The pull-out battery pack of a mini drone has a tray; you design what closes it for good, as users must not reach the cell. Datum: the tray's rim, its nose and its centreline.

- Tray: 23 mm wide, walls 1 mm, 64 mm long. The nose narrows to 20 mm and the tail, from 58.2 on, to 16.6.
- The aircraft's bay roof is 1.2 above the rim, as far back as 58.2.
- Cell: 20 mm wide, long edges rounded to 2 mm, top at -0.5, from 13.3 to 58.3.
- Charge board: 17 mm wide, top at -6.9, under the nose. The power socket above it is 11 mm wide and ends at 4.45; plugging in pushes it rearward. Both must stay put. Between them stands a USB socket, 7.4 mm wide, which ends at 5.3.
- Latch: a sprung tongue in the tray's floor, pivoting at 43.5, top at -10.1. It may rise 2 mm at the tail, no more. The tray's end has a notch 12.8 mm wide above it.

Thumb and forefinger draw the pack with about 4 N. Volume: 100,000 a year.

The cell leaves 0.5 mm a side inside the tray, so there is no room for screw bosses. I weld the lid instead: a ridge along each side melts into the tray's wall under ultrasound, down to a bead 0.5 mm wide and 0.1 high. A lip inside each wall locates it. ABS welds well to an ABS tray.

The ridge is a 60° triangle 0.34 mm wide and 0.29 high, which has the bead's section of 0.05 mm². A lid moulded with the flat bead itself would have no point to start the melt. The model shows the lid as moulded but at its welded height, so the ridge's tip overlaps the tray's wall by 0.19 mm: that is how far the lid sinks in the weld.

The plate is 1 mm thick and ends 0.1 mm under the bay's roof. Its front edge is bevelled as a lead-in.

Two legs hang from it behind the socket. They take the push of plugging in, and end 0.03 mm above the charge board to keep it down.

At the tail an end wall fills the tray's notch with 0.1 mm a side. Its lower edge stops the latch after 2 mm, so the latch can't be overbent or pressed into the cell. Above, outside the bay, a rib 13 mm wide and 0.9 high gives the forefinger its hold.

The model, in CadQuery:

```python
"""Battery lid, as moulded, at its welded height in the aircraft: the tray's nose is at y = -22, its rim at z = 23.1, and +y points to the tail."""

import math
import cadquery as cq

WALL = 1  # ABS walls and ribs
PLAY = 0.1  # a side, between mouldings
TAIL = 36.2
BATTERY_W = 23
BATTERY_FROM = -22
BATTERY_END = 42
BATTERY_END_W = 16.6
BATTERY_Z = (12, 24.2)
BATTERY_NOSE = (1.5, 3)  # lead-in at each side: across and along
LEAD_IN = 0.7  # under and over the nose, and round the bay's mouth
GRIP_RIB = (13, 1.2, 0.9)  # for the forefinger: width, thickness, height
WELD_BEAD = (0.5, 0.1)  # what the lid's energy director melts down to: width, height
WELD_RIDGE = (0.34, 0.29, 30)  # the energy director as moulded: width, height, lean of each side in degrees
LATCH_W = 10.8
LATCH_ROOT = 21.5
LATCH_SWING = 5.6
SOCKET = (11, 3.4, 4)
SOCKET_NOSE = 8
CHARGE_BOARD = (17, 8.4)
CHARGE_Z = 15.4
BOARD_T = 0.8


def tan(degrees):
    return math.tan(math.radians(degrees))


def both(half):
    """An outline from its +x half."""
    return [*half, *[(-x, y) for x, y in reversed(half)]]


def box(x0, x1, y0, y1, z0, z1, draft):
    """A block drawn at z0 and run to z1, its sides leaning in by draft."""
    inset = tan(draft) * abs(z1 - z0)
    return (
        cq.Workplane("XY", origin=((x0 + x1) / 2, (y0 + y1) / 2, z0))
        .rect(x1 - x0, y1 - y0)
        .workplane(offset=z1 - z0)
        .rect(x1 - x0 - 2 * inset, y1 - y0 - 2 * inset)
        .loft(ruled=True)
    )


def sides(shape):
    """A feature on one side, and its mirror image on the other."""
    return shape.mirror("YZ", union=True)


TRAY_PLAN = both([(BATTERY_W / 2 - BATTERY_NOSE[0], BATTERY_FROM), (BATTERY_W / 2, BATTERY_FROM + BATTERY_NOSE[1]), (BATTERY_W / 2, TAIL), (BATTERY_END_W / 2, BATTERY_END)])
LID_LOW = BATTERY_Z[1] - WALL
TRAY_TOP = LID_LOW - WELD_BEAD[1]
TRAY_FLOOR = BATTERY_Z[0] + WALL
LATCH_SLOT = LATCH_W / 2 + WALL


def nose_bevel(z):
    return (
        cq.Workplane("YZ")
        .polyline([(BATTERY_FROM - LEAD_IN, z - 2 * LEAD_IN), (BATTERY_FROM + 2 * LEAD_IN, z + LEAD_IN), (BATTERY_FROM - LEAD_IN, z + LEAD_IN)])
        .close()
        .extrude(20, both=True)
    )


def weld_seam(width, height, draft):
    """A ridge under the lid, along the middle of each side wall of the tray."""
    x = BATTERY_W / 2 - WALL / 2
    return sides(box(x - width / 2, x + width / 2, BATTERY_FROM + BATTERY_NOSE[1] + 0.5, TAIL - 0.5, LID_LOW, LID_LOW - height, draft))


def bare_lid():
    back = BATTERY_FROM + WALL + SOCKET[1] + 0.15
    wide, thick, high = GRIP_RIB
    plan = (
        cq.Sketch()
        .polygon([*TRAY_PLAN, TRAY_PLAN[0]])
        .vertices("<Y")
        .fillet(0.8)
        .reset()
        .vertices(">Y")
        .fillet(1)
        .reset()
    )
    lid = (
        cq.Workplane("XY", origin=(0, 0, LID_LOW))
        .placeSketch(plan)
        .extrude(WALL, taper=2)
        .cut(nose_bevel(BATTERY_Z[1]))
    )
    # A lip along each side locates it for welding
    lid = lid.union(sides(box(BATTERY_W / 2 - 2 * WALL - 0.05, BATTERY_W / 2 - WALL - 0.05, BATTERY_FROM + BATTERY_NOSE[1] + 0.5, TAIL - 0.5, LID_LOW, TRAY_TOP - 0.5, 2)))
    # Two legs back the socket and keep the charge board down
    lid = lid.union(sides(box(SOCKET_NOSE / 2 + 0.5, CHARGE_BOARD[0] / 2 - 0.5, back, back + WALL, CHARGE_Z + BOARD_T + 0.03, LID_LOW, -0.5)))
    # The end wall closes the latch's notch; it also ends the latch's travel, and keeps it off the cell
    lift = (BATTERY_END - 2 * PLAY - LATCH_ROOT) * tan(LATCH_SWING)
    lid = lid.union(box(PLAY - LATCH_SLOT, LATCH_SLOT - PLAY, BATTERY_END - WALL - 2 * PLAY, BATTERY_END - 2 * PLAY, TRAY_FLOOR + lift, LID_LOW, -0.5))
    # Rib for the forefinger
    rib = (
        cq.Workplane("XY", origin=(0, BATTERY_END - 2 * PLAY - thick / 2, BATTERY_Z[1]))
        .placeSketch(cq.Sketch().rect(wide, thick).vertices().fillet(0.5).reset())
        .extrude(high, taper=8)
    )
    return lid.union(rib)


# The ridge's tip overlaps the tray's wall until it melts down to the bead
result = bare_lid().union(weld_seam(*WELD_RIDGE))
```
